This piece carries a rear wheel of a tow tractor at the end of its axle tube. Datum: the tube's end face, measured outward.

- Tube: 110 outside, bored 82 for 27 deep; the joint is permanent.
- Brake backplate: bore 90, seated at 14, twelve M12 screws on a 145 circle, 4.4 kN m.
- Lip seal on 90.
- Bearings: 32015 (bore 75, width 25) from 50, whose corner allows a 1.5 fillet; 32013 (bore 65, width 23) from 150.
- Then a tab washer and a KM13 nut, M65 x 2.
- A 53 mm shaft turns inside. Its flange begins at 193.

Wheel load: 18.3 kN at 126.5, three times that over bumps. Grease inside, wet brake dust outside. We need 120 a year.

The worst section is the inner bearing's shoulder, 76.5 mm from the wheel's middle. Over a bump, 55 kN x 76.5 mm on a 75 mm journal bored 57 mm gives about 152 MPa. S355 carries that and welds to the tube without trouble, and 120 a year are turned from bar without a forging die.

A spigot 25 mm long centres the piece in the tube for welding. Behind the brake a 170 mm flange, 14 mm thick, has twelve M12 threads, drilled after welding so that they run true. Then come the 90 mm seal land, the shoulder with its 1.5 mm fillet and the two bearing seats.

The bore narrows from 57 to 55 mm and clears the shaft by at least 1 mm all round. The end, at 191, stops 2 mm short of the drive flange. The tab washer's keyway leaves only 2 mm of wall there, so it is milled on the side that bends least.

The part in FreeCAD (millimetres):

```python
"""Spindle. The origin is on the tractor's middle plane; z runs outward along the axle, with the tube's end face at z = 470, and y is up."""

import FreeCAD as App
import Part
from FreeCAD import Vector
from math import sqrt

AXLE_SPIGOT = (82, 25)
AXLE_TUBE = (132, 470)
BRAKE_Z = 484
SPINDLE_BORE = 55
REAR_KEYWAY = (10, 3, 21)
REAR_INNER, REAR_OUTER, REAR_SEAL = (520, 75, 115, 25), (620, 65, 100, 23), 90  # place, bore, outside, width: 32015 and 32013
STUB_FILLET = 1.5
SPINDLE_END = REAR_OUTER[0] + REAR_OUTER[3] + 18


def path(points):
    """Straight edges through the points (radius, z), on the XZ plane."""
    spots = [Vector(r, 0, z) for r, z in points]
    return [Part.LineSegment(a, b).toShape() for a, b in zip(spots, spots[1:])]


def holes(count, across, d, z, depth, first=0):
    """Plain holes on a circle about z, from z to z + depth."""
    hole = Part.makeCylinder(d / 2, depth, Vector(across / 2, 0, z))
    return [hole.rotated(Vector(0, 0, 0), Vector(0, 0, 1), first + 360 * k / count) for k in range(count)]


def keyway(r, end, size):
    """For a tab washer's tongue: milled in from a stub axle's end, on the side where bending is least."""
    width, depth, length = size
    x, half = r - depth, width / 2
    low, high = end - length, end + width
    a, b = Vector(x, -half, low), Vector(x, half, low)
    c, d = Vector(x, half, high), Vector(x, -half, high)
    edges = [
        Part.Arc(a, Vector(x, 0, low - half), b).toShape(),
        Part.LineSegment(b, c).toShape(),
        Part.LineSegment(c, d).toShape(),
        Part.LineSegment(d, a).toShape(),
    ]
    return Part.Face(Part.Wire(edges)).extrude(Vector(2 * depth, 0, 0))


(z0, d0, _, _), (z1, d1, _, _), start, end = REAR_INNER, REAR_OUTER, AXLE_TUBE[1], SPINDLE_END
r, nose, bore, seal = AXLE_SPIGOT[0] / 2 - 0.03, start - AXLE_SPIGOT[1], SPINDLE_BORE / 2, REAR_SEAL / 2

# The stub's fillet joins the shoulder at z0 to the inner bearing's seat
fillet_start = (d0 / 2 + STUB_FILLET, z0)
fillet_end = (d0 / 2, z0 + STUB_FILLET)
inset = STUB_FILLET * (1 - 1 / sqrt(2))
fillet = Part.Arc(
    Vector(fillet_start[0], 0, fillet_start[1]),
    Vector(d0 / 2 + inset, 0, z0 + inset),
    Vector(fillet_end[0], 0, fillet_end[1]),
).toShape()

outside = path([(bore + 1, nose), (r - 1, nose), (r, nose + 1), (r, start), (84, start), (85, start + 1), (85, BRAKE_Z),
                (seal, BRAKE_Z), (seal, z0 - 2), (seal - 1, z0), fillet_start])
stub = path([fillet_end, (d0 / 2, z0 + 30), (d1 / 2, z1 - 10), (d1 / 2, end - 1.5), (d1 / 2 - 1.5, end),
             (bore, end), (bore, z0 + 34), (bore + 1, z0 + 30), (bore + 1, nose)])
profile = Part.Face(Part.Wire(outside + [fillet] + stub))

spindle = profile.revolve(Vector(0, 0, 0), Vector(0, 0, 1), 360)
spindle = spindle.cut(holes(12, 145, 12, start, BRAKE_Z - start, first=15))
spindle = spindle.cut(keyway(d1 / 2, end, REAR_KEYWAY))

result = spindle
Part.show(result)
```
